This part closes the front of a camera housing that works 300 m down in the sea, and holds its window. All sizes are in mm, measured forward from the tube's front end.

- Tube: 98 outside, 88 bore, widened to 89.4 for its first 10. Three radial M4 countersunk screws sit 6.5 behind the end. The fine bore is 26 deep.
- Window: acrylic disc, 71.94 across and 15.9 thick, with its own O-ring. Its back lies at 21.
- Lens: 56 across, reaching to 18. Behind -27 the camera's body is 48 square with rounded corners.
- Retaining ring in front of the window: 89 across, six M3 screws on a 40 radius.
- Pressure: 3.0 MPa, which puts 12 kN on the window.
- Screw holes must not become leaks.

The yearly number is 40.

The sea holds the window in place, so what matters is a flat ledge behind it. The window sits in a 72 mm bore, 16 mm deep, on a ledge that runs in to 60 mm. With the window's edge chamfered by 0.8 mm, that gives about 1,060 mm² of bearing, and 12 kN makes 11 MPa, which acrylic carries. The 60 mm opening also clears the 56 mm lens.

The nose is turned from 6061-T6 bar, spigot first. Two O-rings on the spigot seal 14 and 19.5 mm inside the tube, and a collar fills the tube's wider mouth.

At the back the inside opens to 70 mm, but it is already down to 60 mm where the radial screws enter. Their holes reach in to a 34 mm radius, so 4 mm of metal keeps them blind. At 70 mm they would break through.

Outside, the nose tapers from 98 to 89 mm to meet the ring, with a 2 mm groove just behind the joint.

CAD program (CadQuery, mm):

```python
"""Camera nose. z runs forward from the back of the camera housing, so the tube's front end lies at z = 215."""

from math import cos, radians, sin
import cadquery as cq


def pitch_circle(radius, count, start=0):
    return [(radius * cos(radians(start + k * 360 / count)), radius * sin(radians(start + k * 360 / count))) for k in range(count)]


GLAND_DEPTH = 1.55
GLAND_W = 2.8
SLIP = 0.03  # a spigot's play on the radius, about H8/e8
RELIEF, COLLAR_PLAY = 0.7, 0.1  # on the radius: a housing's mouth is wider by this, so that O-rings pass the screw holes untouched; the nose's collar fills it
TUBE_MOUTH = 10
CAMERA_D = 98
CAMERA_BORE, CAMERA_TUBE, CAMERA_SPIGOT, CAMERA_GLANDS, CAMERA_SCREW = 88, (26, 215), 24, (14, 19.5), 6.5
CAMERA_FACE = 252
CAMERA_FACE_D = 89
BEZEL_SCREWS = pitch_circle(40, 6, 30)
NECK_D, NECK_L = 87, 2  # the groove behind the bezel
CAMERA_PORT_D = 72
CAMERA_PORT_T = 16
CAMERA_ROOM = 60


def gland(bore, z):
    """The corners, with z rising, of an O-ring groove about z in a spigot for this bore."""
    top, floor = bore / 2 - SLIP, bore / 2 - GLAND_DEPTH
    return [(top, z - GLAND_W / 2), (floor, z - GLAND_W / 2), (floor, z + GLAND_W / 2), (top, z + GLAND_W / 2)]


def collar(bore, z, way, depth):
    """The corners of the step that fills the tube's wider mouth, from the nose's shoulder at z toward the spigot's tip."""
    return [(bore / 2 + RELIEF - COLLAR_PLAY, z), (bore / 2 + RELIEF - COLLAR_PLAY, z + way * (depth - 0.2)), (bore / 2 - SLIP, z + way * (depth + 0.8))]


joint, spigot, outer, seat = CAMERA_TUBE[1], CAMERA_BORE / 2 - SLIP, CAMERA_D / 2, CAMERA_FACE - CAMERA_PORT_T
neck = CAMERA_FACE - NECK_L
tip = joint - CAMERA_SPIGOT

# half section of (radius, z) corners, chamfers included
corners = [
    (35, tip + 1), (36, tip), (spigot - 1, tip), (spigot, tip + 1),
    *[c for z in CAMERA_GLANDS[::-1] for c in gland(CAMERA_BORE, joint - z)],
    *collar(CAMERA_BORE, joint, -1, TUBE_MOUTH)[::-1],
    (outer - 0.4, joint), (outer, joint + 0.4),
    (outer, joint + 14), (CAMERA_FACE_D / 2, neck), (NECK_D / 2, neck), (NECK_D / 2, CAMERA_FACE),
    (CAMERA_PORT_D / 2 + 0.8, CAMERA_FACE), (CAMERA_PORT_D / 2, CAMERA_FACE - 0.8),
    (CAMERA_PORT_D / 2, seat), (CAMERA_ROOM / 2, seat), (CAMERA_ROOM / 2, joint - 10), (35, joint - 13),
]
section = (
    cq.Sketch()
    .polygon([*corners, corners[0]])
    .vertices(cq.selectors.NearestToPointSelector((outer, joint + 14, 0)))
    .fillet(40)
)
nose = cq.Workplane("XZ").placeSketch(section).revolve(360, (0, 0, 0), (0, 1, 0))

# radial screw holes for the camera tube
for x, y in pitch_circle(outer, 3, 90):
    place = cq.Plane(origin=(x, y, joint - CAMERA_SCREW), normal=(x, y, 0))
    nose = nose.cut(cq.Workplane(place).circle(4 / 2).extrude(-15))

# bezel screw holes
nose = nose.cut(
    cq.Workplane("XY", origin=(0, 0, CAMERA_FACE))
    .pushPoints(BEZEL_SCREWS)
    .circle(3 / 2)
    .extrude(-9.5)
)

result = nose
```
